Between a hollow reducer and the arm of a waterjet head, 53 mm below it, a part is needed that turns the arm at up to 60 rpm with 56 N m at peak; 200 are needed a year. The reducer's output has a 31 mm centring bore, 1 mm deep, eight M4 threads on 46 mm and a 26 mm input shaft turning inside it, which stands 1 mm proud of the output's face, while the arm offers a 58 mm bore, four M5 screws on 70 mm and a slot for a 5 mm dowel at 35 mm radius. An 80 mm lip seal runs round the part in wet garnet dust, a 20 mm sleeve is pressed in on the axis from the reducer's side, and two wiring connectors, the larger 13 x 7 x 25 mm, must lie inside.

Seal land, pilot and spigot must run true together, so this is a turned part. I choose 304 stainless because the seal's land is exposed to water. The land is ground 0.1 mm under 80 mm on diameter and brought to size with hard chrome, against the garnet. Its upper end tapers at 20 degrees to enter the lip.

A 54 mm hollow holds the connectors and just passes the M4 heads, which reach 53 mm across on their 46 mm circle. Above it an 11 mm web takes these eight screws. At peak they share 56 / 0.023 = 2,430 N, about 300 N each.

A spigot 0.8 mm high centres the hub on the reducer, with a 28 mm relief inside it to clear the spinning input shaft. The sleeve is pressed into a 20 mm seat and stops on a 17 mm shoulder. At the arm's end a 7 mm long pilot enters before the dowel does, so the dowel only has to set the angle.

The model, in build123d:

```python
"""C hub."""

import math
from build123d import *

PITCH = {3: 0.5, 4: 0.7, 5: 0.8, 6: 1, 8: 1.25}  # ISO metric coarse
CLEAR = {3: 3.4, 4: 4.5, 5: 5.5, 6: 6.6}  # ISO 273 medium
LEAD = 0.5  # lead-in chamfer of bores and spigots
SLIP = 0.04
DOWEL_PRESS = 0.03
CHROME = 0.05  # each land of a lip seal is plunge ground so much under, and hard chromed to size; the lips are packed with waterproof grease
SEAL_ANGLE = 20  # of a shaft's end that enters a lip seal, and of a bore's mouth that an O-ring enters (ISO 3601-2)
SEAL_LEAD = math.tan(math.radians(SEAL_ANGLE))
C_GEAR = dict(flange=95, flange_t=8, pcd=84, screws=12, body=74, depth=25.5, out_z=19, length=51.5, bore=21, shaft=26,
              out_d=62, out_pcd=46, out_m=4, in_d=34, in_pcd=27.5)  # hollow strain wave unit, size 20
C_SEAL, A_SEAL, CAP_SEAL, SHEATH_SEAL = (80, 100, 10), (45, 55, 7), (12, 22, 7), (8, 22, 7)  # shaft, bore, width
BEARING = (20, 32, 7)  # 6804
Z_CASE = 320
CASE_RECESS = 2
Z_C_SEAT = Z_CASE + CASE_RECESS
Z_C_OUT = Z_C_SEAT - C_GEAR["out_z"]
Z_ARM = 200
ARM_T = 50
Z_ARM_TOP = Z_ARM + ARM_T
C_HUB_PILOT, C_HUB_PILOT_H, C_HUB_BORE, C_HUB_WEB, C_HUB_PCD, C_HUB_THREAD, C_DOWEL = 58, 7, 54, 11, 70, 9, (5, 16)
C_DOWEL_OUT = 5
C_HUB_H = Z_C_OUT - Z_ARM_TOP
C_SLEEVE_D = BEARING[0]
C_SLEEVE_BORE = 17
C_SLEEVE_STOP = 9
SHEATH_D = SHEATH_SEAL[0]
DOWN = (Align.CENTER, Align.CENTER, Align.MAX)
FLIP = Rot(180, 0, 0)


def ring(pcd, count, start=0):
    return [(pcd / 2 * math.cos(a), pcd / 2 * math.sin(a)) for a in (math.radians(start + 360 * k / count) for k in range(count))]


def on_top(points, z):
    return Locations(*[Pos(x, y, z) for x, y in points])


def underneath(points, z=0):
    return Locations(*[Pos(x, y, z) * FLIP for x, y in points])


def bore(d, depth):
    Cylinder(d / 2, depth, align=DOWN, mode=Mode.SUBTRACT)


def tapped(m, depth):
    """A blind thread, drilled two pitches deeper."""
    bore(m, depth)
    bore(m - PITCH[m], depth + 2 * PITCH[m])


def dowel_seat(dowel, out):
    bore(dowel[0] - DOWEL_PRESS, dowel[1] - out)


def half_section(outside, inside=()):
    """Outside and bore of a turned piece, each as (radius, z) from the bottom up."""
    inside = inside or [(0, outside[0][1]), (0, outside[-1][1])]
    with BuildSketch(Plane.XZ, mode=Mode.PRIVATE) as section:
        Polygon(*outside, *inside[::-1], align=None)
    return section.sketch


def shaft_line(d, z0, z1, lead=LEAD):
    """A diameter chamfered at both ends; a negative lead gives a bore."""
    return [(d / 2 - lead, z0), (d / 2, z0 + abs(lead)), (d / 2, z1 - abs(lead)), (d / 2 - lead, z1)]


def seal_nose(d, z, length):
    """The upper end of a shaft that enters a lip seal."""
    return [(d / 2, z - length), (d / 2 - length * SEAL_LEAD, z)]


HUB_SPIGOT, HUB_RELIEF, HUB_NOSE = 0.8, 1.5, 3  # centres a hub on the reducer's output; clears its input shaft; enters the seal
C_LAND, A_LAND, CAP_LAND, TOP_LAND = (d - 2 * CHROME for d in (C_SEAL[0], A_SEAL[0], CAP_SEAL[0] - SLIP, SHEATH_D))


def hub_spigot(gear, z):
    r = (gear["shaft"] + 5 - SLIP) / 2
    return [(r, z), (r, z + HUB_SPIGOT - 0.3), (r - 0.3, z + HUB_SPIGOT)]


def hub_relief(gear, sleeve, z):
    r = gear["shaft"] / 2 + 1
    return [*shaft_line(sleeve, 0, z - HUB_RELIEF, -LEAD)[2:], (r, z - HUB_RELIEF), (r, z + HUB_SPIGOT)]


C_HUB_OUT = [*shaft_line(C_HUB_PILOT - SLIP, -C_HUB_PILOT_H, 0)[:2], ((C_HUB_PILOT - SLIP) / 2, 0), *shaft_line(C_LAND, 0, C_HUB_H)[:2],
             *seal_nose(C_LAND, C_HUB_H, HUB_NOSE), *hub_spigot(C_GEAR, C_HUB_H)]
C_HUB_IN = [*shaft_line(C_HUB_BORE, -C_HUB_PILOT_H, 0, -LEAD)[:2], (C_HUB_BORE / 2, C_HUB_H - C_HUB_WEB), (C_SLEEVE_BORE / 2, C_HUB_H - C_HUB_WEB),
            (C_SLEEVE_BORE / 2, C_HUB_H - C_SLEEVE_STOP), (C_SLEEVE_D / 2, C_HUB_H - C_SLEEVE_STOP), *hub_relief(C_GEAR, C_SLEEVE_D, C_HUB_H)]
C_OUT_SCREWS, ARM_SCREWS, C_DOWEL_AT = ring(C_GEAR["out_pcd"], 8), ring(C_HUB_PCD, 4, 45), (C_HUB_PCD / 2, 0)

with BuildPart() as hub:
    revolve(half_section(C_HUB_OUT, C_HUB_IN), Axis.Z)
    with on_top(C_OUT_SCREWS, C_HUB_H):
        bore(CLEAR[4], C_HUB_WEB)
    with underneath(ARM_SCREWS):
        tapped(5, C_HUB_THREAD)
    with underneath([C_DOWEL_AT]):
        dowel_seat(C_DOWEL, C_DOWEL_OUT)

result = hub.part
```
